In the load floor of an indoor delivery robot there is a service opening over the battery and electronics. It needs a lid that is also floor.

- The opening in the surrounding floor is 336.4 × 748.4 mm with 7.2 mm corners. That floor is 4.8 mm thick, and cartons slide across the joint.
- The lid rests on two steel ledges along its long sides. Their flat tops begin 298 mm apart and are level with the floor's underside.
- M5 nuts sit in the ledges at 157 mm either side of the centre line, 110 and 330 mm to both sides of the middle.
- Cartons load it with up to 900 N, spread out.
- Spills must stay out. A foam strip 3 mm thick goes round the edge.
- One person lifts it out from above, without tools once it is unscrewed.

Needed: 50 a year.

The lid has to end flush with the floor around it, so it takes the same 4.76 mm of sheet. In 5052 aluminium it weighs about 3 kg, which one hand can lift. Strength is no issue: 900 N spread over a 298 mm span gives 34 N·m, and over 744 mm of width that is 12 MPa.

It is laser cut to 332 × 744 mm. That leaves a 2.2 mm seam all round, in which the 3 mm foam is squeezed tight. Eight countersunk M5 screws lie flush with the surface, so cartons don't catch. The holes and countersinks are made on the mill, where the edges are also broken, and then the lid is anodised.

A slot of 60 × 22 mm near one end takes the fingers. It would let spills through, so a closed cup is bonded under it.

CAD program (FreeCAD, mm):

```python
"""Hatch. It closes the service opening over the battery and electronics; its underside is at z = 0."""

import FreeCAD as App
import Part
from FreeCAD import Vector

DECK_T = 4.76
CLEAR = {3: 3.4, 4: 4.5, 5: 5.5, 6: 6.6, 8: 9}
HATCH_X = 166
HATCH_Y = 372
HATCH_GRIP = (0, 340)
HATCH_SCREWS = [(sx * 157, y) for sx in (-1, 1) for y in (-330, -110, 110, 330)]
HATCH_SINK = 11.2  # ISO 10642 M5

hatch = Part.makeBox(2 * HATCH_X, 2 * HATCH_Y, DECK_T, Vector(-HATCH_X, -HATCH_Y, 0))
corners = [e for e in hatch.Edges if e.BoundBox.ZLength > DECK_T / 2]
hatch = hatch.makeFillet(5, corners)

# Grip slot, 60 x 22 overall
r = 22 / 2
c = 60 / 2 - r
slot = Part.Wire([
    Part.LineSegment(Vector(-c, -r, 0), Vector(c, -r, 0)).toShape(),
    Part.Arc(Vector(c, -r, 0), Vector(c + r, 0, 0), Vector(c, r, 0)).toShape(),
    Part.LineSegment(Vector(c, r, 0), Vector(-c, r, 0)).toShape(),
    Part.Arc(Vector(-c, r, 0), Vector(-c - r, 0, 0), Vector(-c, -r, 0)).toShape(),
])
grip = Part.Face(slot).extrude(Vector(0, 0, DECK_T))
hatch = hatch.cut(grip.translated(Vector(*HATCH_GRIP, 0)))

# Screw hole with a 90 degree countersink, revolved about z
hole_r = CLEAR[5] / 2
sink_r = HATCH_SINK / 2
profile = Part.makePolygon([
    Vector(0, 0, 0),
    Vector(hole_r, 0, 0),
    Vector(hole_r, 0, DECK_T - (sink_r - hole_r)),
    Vector(sink_r, 0, DECK_T),
    Vector(0, 0, DECK_T),
    Vector(0, 0, 0),
])
screw = Part.Face(profile).revolve(Vector(0, 0, 0), Vector(0, 0, 1), 360)
hatch = hatch.cut([screw.translated(Vector(x, y, 0)) for x, y in HATCH_SCREWS])

result = hatch
Part.show(result)
```
